This part closes the front of a small stepper motor, holds its front bearing and bolts the motor to a machine. Sizes are from the shaft axis and the stator's end face, z forward.

- Stator: 26 mm bore, to be kept concentric with the bearing; the rotor's gap is only 0.08 mm.
- Bearing: 16 x 5 mm, front face at z = 7. Its inner ring, 8.5 mm across, turns and must not rub. It carries 41 N radially and about 30 N forward.
- Coil ends: an octagon 37.5 mm across flats, 4.8 mm high with two pegs up to 5.9 mm, open inside 27.4 mm.
- Four M3 screws from behind on a 31 mm square, ending at z = 4.1.
- Machine: NEMA 17 face at z = 9, 42 mm square, M3 screws on the same square entering 4 mm, 22 mm pilot 2 mm high.
- A 5 mm shaft passes through.
- Torque 0.4 N m; dry indoor use.
- 20,000 a year.

The cap has to tie three things to one axis: machine pilot, bearing and stator bore. At 20,000 a year I die-cast it in A380 and turn the faces that locate.

On the inner side one chucking makes the end face, a 25.98 mm spigot 1.3 mm high and the 16.01 mm bearing seat, so the stator follows the bearing. The seat's floor at z = 7 has a 12 mm relief, 0.6 mm deep, which frees the inner ring. On the outside the flange and the 21.98 mm pilot are turned.

A cast octagonal pocket, 6.2 mm deep, clears the coil ends and leaves 2.8 mm of flange, 2.4 mm under the shallow recess round the pilot. The four M3 threads run right through, so the motor's screws enter from behind and the machine's from the front, with 4.9 mm free for the latter. Walls lean 1.5° outside and 3° inside for the die.

The model, in build123d:

```python
"""Front cap."""

import math
from functools import cache
from build123d import *

FRAME, FRAME_CORNER, FRAME_ROUND = 42, 4.2, 1.6
RIM_ROUND = 1.2  # cast, then painted black; facing leaves a narrow rim of it
HOLE_SQUARE, HOLE_MOUTH = 31, 3.8
PILOT_D, PILOT_HEIGHT, PILOT_LAND_D = 21.98, 2, 23.5
RECESS_D, RECESS_DEPTH = 33, 0.4
SHAFT_HOLE_D, SHAFT_HOLE_ROUND = 8, 0.4
M3 = 3
LEAD_IN = 0.3
SHEET = 0.5
STATOR_SHEETS = 64  # on average: a sheet more or less brings each stack within 0.25 of its height
STACK = STATOR_SHEETS * SHEET
BORE_D = 26
POLES = 8
SHOULDER_LENGTH = 4
COLLAR_WIDTH = 1
CORE_SHEETS = 12
MAGNET_THICK = 1.5
CORE_LENGTH = CORE_SHEETS * SHEET
SET_LENGTH = 2 * CORE_LENGTH + MAGNET_THICK  # two cores and their magnet, on each side of the collar
ROTOR_LENGTH = 2 * SET_LENGTH + COLLAR_WIDTH
BEARING_D = 16
BEARING_WIDTH = 5
FRONT_CAP = 9
STOCK, OUTER_DRAFT, INNER_DRAFT, CAST_ROUND, FLOOR_ROUND = 0.4, 1.5, 3, 0.8, 0.5
POCKET_AT, POCKET_DEPTH, POCKET_ROUND = 19.4, 6.2, 2
SPIGOT_PLAY = 0.02
SPIGOT_D, SPIGOT_HEIGHT = BORE_D - SPIGOT_PLAY, 1.3  # centres the cap in the stator's bore
SEAT_D, RELIEF_D, RELIEF_DEPTH = BEARING_D + 0.01, 12, 0.6
ROTOR_START = FRONT_CAP + (STACK - ROTOR_LENGTH) / 2
FRONT_SHOULDER = ROTOR_START - SHOULDER_LENGTH
FRONT_BEARING = FRONT_SHOULDER - BEARING_WIDTH
FRONT_SEAT = FRONT_CAP - FRONT_BEARING
ON_FLOOR = (Align.CENTER, Align.CENTER, Align.MIN)
TIE_PLACES = [(x * HOLE_SQUARE / 2, y * HOLE_SQUARE / 2) for x in (-1, 1) for y in (-1, 1)]


def polar(radius, angle):
    return (radius * math.cos(math.radians(angle)), radius * math.sin(math.radians(angle)))


def turned(point, angle):
    x, y = polar(1, angle)
    return (point[0] * x - point[1] * y, point[0] * y + point[1] * x)


def rise(length, angle):
    return length * math.tan(math.radians(angle))


def rounded(corners, radius=0):
    with BuildSketch() as sketch:
        Polygon(*corners, align=None)
        if radius:
            fillet(sketch.vertices(), radius)
    return sketch.sketch


def frame_corners(width, corner):
    """A square with its corners cut off."""
    half = width / 2
    return [turned(p, 90 * k) for k in range(4) for p in ((half, half - corner), (half - corner, half))]


def octagon_corners(apothem):
    return [turned((apothem, rise(apothem, 22.5)), 45 * k) for k in range(POLES)]


def revolved(section):
    """A solid about z from its half section (radius, z)."""
    with BuildPart() as solid:
        with BuildSketch(Plane.XZ):
            Polygon(*section, align=None)
        revolve(axis=Axis.Z)
    return solid.part


def cap_shell(length, seat):
    """The casting without its pilot and shaft hole: the frame, the pocket for the coils and the cored bearing boss."""
    top = -SPIGOT_HEIGHT - STOCK
    with BuildPart() as pocket:
        with BuildSketch(Plane.XY.offset(-STOCK)):
            add(rounded(octagon_corners(POCKET_AT), POCKET_ROUND))
        extrude(amount=POCKET_DEPTH + STOCK)
        draft(pocket.faces() - pocket.faces().filter_by(Axis.Z), Plane.XY.offset(-STOCK), INNER_DRAFT)
        boss = SPIGOT_D / 2 + LEAD_IN
        cone = revolved([(0, top), (boss, top), (boss + rise(POCKET_DEPTH - top, INNER_DRAFT), POCKET_DEPTH), (0, POCKET_DEPTH)])
        add(cone, mode=Mode.SUBTRACT)
        fillet(pocket.edges().group_by(Axis.Z)[-1], CAST_ROUND)
    with BuildPart() as shell:
        with BuildSketch(Plane.XY.offset(-STOCK)):
            add(rounded(frame_corners(FRAME, FRAME_CORNER), FRAME_ROUND))
        extrude(amount=length + 2 * STOCK, taper=OUTER_DRAFT)
        add(cone)
        add(pocket.part, mode=Mode.SUBTRACT)
        with BuildSketch(Plane.XY.offset(top)):
            Circle(SEAT_D / 2 - LEAD_IN)
        extrude(amount=seat - STOCK - top, taper=INNER_DRAFT, mode=Mode.SUBTRACT)
        fillet(shell.edges(Select.LAST).sort_by(Axis.Z)[-1], FLOOR_ROUND)
    return shell.part


def stator_side(seat):
    """What the lathe takes from a cap's inner side: end face, spigot and bearing seat."""
    r, bore, top = SPIGOT_D / 2, SEAT_D / 2, -SPIGOT_HEIGHT
    return revolved([(0, seat), (0, -FRAME), (FRAME, -FRAME), (FRAME, 0), (r, 0), (r, top + LEAD_IN), (r - LEAD_IN, top),
                     (bore + LEAD_IN, top), (bore, top + LEAD_IN), (bore, seat)])


def outer_side(length, pilot_d, pilot_height):
    """What the lathe takes from a cap's outer side: its face and pilot."""
    r, top = pilot_d / 2, length + pilot_height
    return revolved([(r, length), (FRAME, length), (FRAME, FRAME), (0, FRAME), (0, top), (r - LEAD_IN, top), (r, top - LEAD_IN)])


@cache
def front_cap_casting():
    face, floor, top = FRONT_CAP + STOCK, FRONT_CAP - RECESS_DEPTH, FRONT_CAP + PILOT_HEIGHT
    with BuildPart() as cap:
        add(cap_shell(FRONT_CAP, FRONT_SEAT))
        fillet(cap.edges().group_by(Axis.Z)[-1], RIM_ROUND)
        with BuildSketch(Plane.XY.offset(face)):
            Circle(PILOT_D / 2 + STOCK)
        extrude(amount=top - face, taper=INNER_DRAFT)
        lean = rise(face - floor, 2 * INNER_DRAFT)
        add(revolved([(PILOT_LAND_D / 2 + lean, floor), (RECESS_D / 2 - lean, floor), (RECESS_D / 2, face), (PILOT_LAND_D / 2, face)]), mode=Mode.SUBTRACT)
        with BuildSketch(Plane.XY.offset(top)):
            Circle(SHAFT_HOLE_D / 2)
        extrude(amount=FRONT_SEAT - STOCK - top, taper=INNER_DRAFT, mode=Mode.SUBTRACT)
        fillet(cap.faces().sort_by(Axis.Z)[-1].inner_wires()[0].edges(), SHAFT_HOLE_ROUND)
    return cap.part


with BuildPart() as cap:
    add(front_cap_casting())
    add(stator_side(FRONT_SEAT), mode=Mode.SUBTRACT)
    add(outer_side(FRONT_CAP, PILOT_D, PILOT_HEIGHT), mode=Mode.SUBTRACT)
    Cylinder(RELIEF_D / 2, FRONT_SEAT + RELIEF_DEPTH, align=ON_FLOOR, mode=Mode.SUBTRACT)  # clears the inner ring
    with Locations(*[(x, y, FRONT_CAP) for x, y in TIE_PLACES]):
        CounterSinkHole(M3 / 2, HOLE_MOUTH / 2, counter_sink_angle=90)

result = cap.part
```
